Half of a toy rover's wheel, divided at the wheel's middle plane, which is the datum.

- Axle: a fixed acetal journal of 9 mm diameter. Its collar and cap leave 16.6 mm for the wheel, which must turn freely without lubrication.
- Tyre: soft elastomer, 13.2 mm wide, 41.4 mm bore, 52 mm outside. It needs about 3% stretch and must not be pulled off sideways by a child.
- Load: 11 N on the wheel, with a hand leaning on the toy.
- Indoor floors and dry paving.
- Quantity: 240,000 a year, two to a wheel.

The tyre has to sit between two flanges, and a one-piece rim of that shape would lock in a straight-pull mould. Split at the middle, each half draws freely and the pair closes on the tyre. I make the halves identical, in ABS, so that one mould does both.

The tyre's seat is 42.6 mm across at the flange, which stretches the bore by 3%. The flange stands 1.5 mm higher and is 1.4 mm thick. The wheel is 16 mm wide, leaving 0.6 mm of end play.

The bore is 9.3 mm at the seam and widens to 9.6 mm at the face for draft. That lets the wheel lean by about 2°, acceptable on a toy.

A 2 mm dowel on one side and its hole on the other line up the pair. Weld ridges run half way round hub and barrel; the second half brings the rest. Six 6.4 mm holes have tubular walls that reach the seam.

The model, in build123d:

```python
"""Rim half. Two of these, welded face to face on z = 0, trap the tyre between their flanges."""

from build123d import *

DRAFT = 1
LEAD_IN = 0.4
EDGE_R = 0.8  # rounded edges of the wheels
PLAY = 0.2  # between mouldings that locate each other
DIRECTOR_W, DIRECTOR_H = 0.6, 0.3  # energy director of an ultrasonic weld: a ridge that melts into the other piece
AXLE_D = 9
WHEEL_W = 16
WHEEL_WALL = 1.6
WHEEL_PLAY = 0.3
FLANGE_R, FLANGE_T, RECESS_R, RECESS_DEPTH, BOSS_R = 22.8, 1.4, 19, 2, 10
TYRE_SEAT_R = 21.3
RIM_LEAN = 0.15
WHEEL_HOLES, WHEEL_HOLE_D, WHEEL_HOLE_R, WHEEL_TUBE_WALL = 6, 6.4, 13.8, 1.2
DOWEL_D, DOWEL_H, DOWEL_BOSS_D, DOWEL_R = 2, 2, 4, 18.7


def turned(points):
    """The half section of a round feature, from (radius, height) corners."""
    with BuildSketch(Plane.XZ) as section:
        Polygon(*points, align=None)
    return section.sketch


def director(radius, z, middle, arc):
    """An energy director that stands down from the height z: arc degrees of a ring, about the direction middle."""
    with BuildPart() as ridge:
        revolve(Rot(0, 0, middle - arc / 2) * turned([(radius - DIRECTOR_W / 2, z), (radius, z - DIRECTOR_H), (radius + DIRECTOR_W / 2, z)]), Axis.Z, arc)
    return ridge.part


face, bore, lean = WHEEL_W / 2, (AXLE_D + WHEEL_PLAY) / 2, RIM_LEAN
web, under, barrel = face - RECESS_DEPTH, face - RECESS_DEPTH - WHEEL_WALL, TYRE_SEAT_R - WHEEL_WALL
ridges = [director(radius, 0, 90, 170) for radius in (bore + WHEEL_WALL / 2, TYRE_SEAT_R - WHEEL_WALL / 2)]
with BuildPart() as rim:
    with BuildSketch(Plane.XZ) as section:
        Polygon((bore, 0), (bore + WHEEL_WALL - lean, 0), (bore + WHEEL_WALL, face - WHEEL_WALL), (BOSS_R - WHEEL_WALL, face - WHEEL_WALL), (BOSS_R - WHEEL_WALL + lean, under),
                (barrel, under), (barrel + lean, 0), (TYRE_SEAT_R - lean, 0), (TYRE_SEAT_R, face - FLANGE_T), (FLANGE_R, face - FLANGE_T), (FLANGE_R, face),
                (RECESS_R, face), (RECESS_R - EDGE_R, web), (BOSS_R + 0.5, web), (BOSS_R, face), (bore + lean, face), align=None)
        fillet([v for v in section.vertices().group_by(Axis.Y)[-1] if v.X > BOSS_R - WHEEL_WALL], EDGE_R)
    revolve(axis=Axis.Z)
    with BuildSketch():
        with PolarLocations(WHEEL_HOLE_R, WHEEL_HOLES):
            Circle(WHEEL_HOLE_D / 2 + WHEEL_TUBE_WALL)
        with GridLocations(0, 2 * DOWEL_R, 1, 2):
            Circle(DOWEL_BOSS_D / 2)
    extrude(amount=under + 0.2, taper=-DRAFT)
    with BuildSketch():
        with PolarLocations(WHEEL_HOLE_R, WHEEL_HOLES):
            Circle(WHEEL_HOLE_D / 2)
    extrude(amount=face, taper=-DRAFT, mode=Mode.SUBTRACT)
    with Locations((0, DOWEL_R, 0)):  # a dowel and its hole
        Cylinder(DOWEL_D / 2, 2 * DOWEL_H)
    chamfer(rim.edges().group_by(Axis.Z)[0], LEAD_IN)
    with Locations((0, -DOWEL_R, 0)):
        Cylinder((DOWEL_D + PLAY) / 2, 2 * under - 1, mode=Mode.SUBTRACT)
    add(ridges)  # half way round hub and barrel; the other rim half brings the rest

result = rim.part
```
